- Carries the saddle of a child's balance bike and slides in the frame to set its height.
- Datum: centre of the saddle plate's underside, to which this part is fixed for good. The plate is tilted 8° to this part's axis, lower at the front than a square plate would be.
- Frame tube: leans back 18° from upright, bore 22.4 mm, with a clamp whose top stands 1.5 mm above the tube's end.
- Travel: 95 mm. At the lowest setting the datum is 3.6 mm above the tube's end, at the highest 98.6 mm.
- At least 50 mm must stay in the tube at full height, and a parent must see that limit.
- Below the tube's end there is 160 mm of free depth.
- Load: 440 N down, 100 mm ahead of the datum or 50 mm behind it.
- Used outdoors; 60,000 a year.

Length comes first: 98.6 mm out of the tube at full height plus 58 mm inside makes 157 mm. At the lowest setting about 153 mm hangs below the tube's end, within the free depth.

The outside is the standard 22.2 mm, in S355 tube with a 1.4 mm wall. At the top the nose load gives 440 N x 100 mm = 44 N m. Over 448 mm³ that is 98 MPa, against 355.

The top is sawn at 8°, so the plate lies flat on it for welding and the saddle gets its angle without a bracket.

A ring turned all round, 97 mm below the datum, appears at the clamp's top when the post is as high as it may go. It is only 0.25 mm deep with a 2 mm radius, since the bending there is still about 35 N m. The reduced section has 362 mm³ and sees 97 MPa. Paint is thin, so that the post still slides.

CAD program (OpenSCAD, mm):

```openscad
// Seat post.

$fn = 96;

RAKE = 18;  // of steerer and seat tube from upright
SADDLE_AT = 164;
SADDLE_TRAVEL = 95;
SADDLE_TILT = 10;
MARK_R = 2;  // rings for the least insertion of stem and post
MARK_DEPTH = 0.25;
POST_D = 22.2;  // standard 22.2 seat post, stem and handlebar
POST_WALL = 1.4;
POST_L = 157;
SEAT_TOP = 122;
CLAMP_D = 30;
LIP_H = 1.5;
POST_MITRE = RAKE - SADDLE_TILT;
SADDLE_DROP = SADDLE_AT - SEAT_TOP - LIP_H - CLAMP_D / 2 * tan(POST_MITRE);
POST_MARK = SADDLE_AT - SADDLE_DROP + SADDLE_TRAVEL - SEAT_TOP - LIP_H;

module tube(d, wall, length) {
    linear_extrude(length)
        difference() {
            circle(d = d);
            circle(r = d / 2 - wall);
        }
}

// A ring all round, which shows at the clamp when stem or post stands highest.
module insertion_mark(under_top) {
    rotate_extrude()
        translate([POST_D / 2 + MARK_R - MARK_DEPTH, -under_top])
            circle(r = MARK_R);  // turned, not rolled
}

module above_mitre() {
    rotate([POST_MITRE, 0, 0])
        translate([-1.5 * POST_D, -1.5 * POST_D, 0])
            cube([3 * POST_D, 3 * POST_D, 2 * POST_D]);
}

difference() {
    translate([0, 0, -POST_L])
        tube(POST_D, POST_WALL, POST_L + POST_D);
    above_mitre();
    insertion_mark(POST_MARK);
}
```
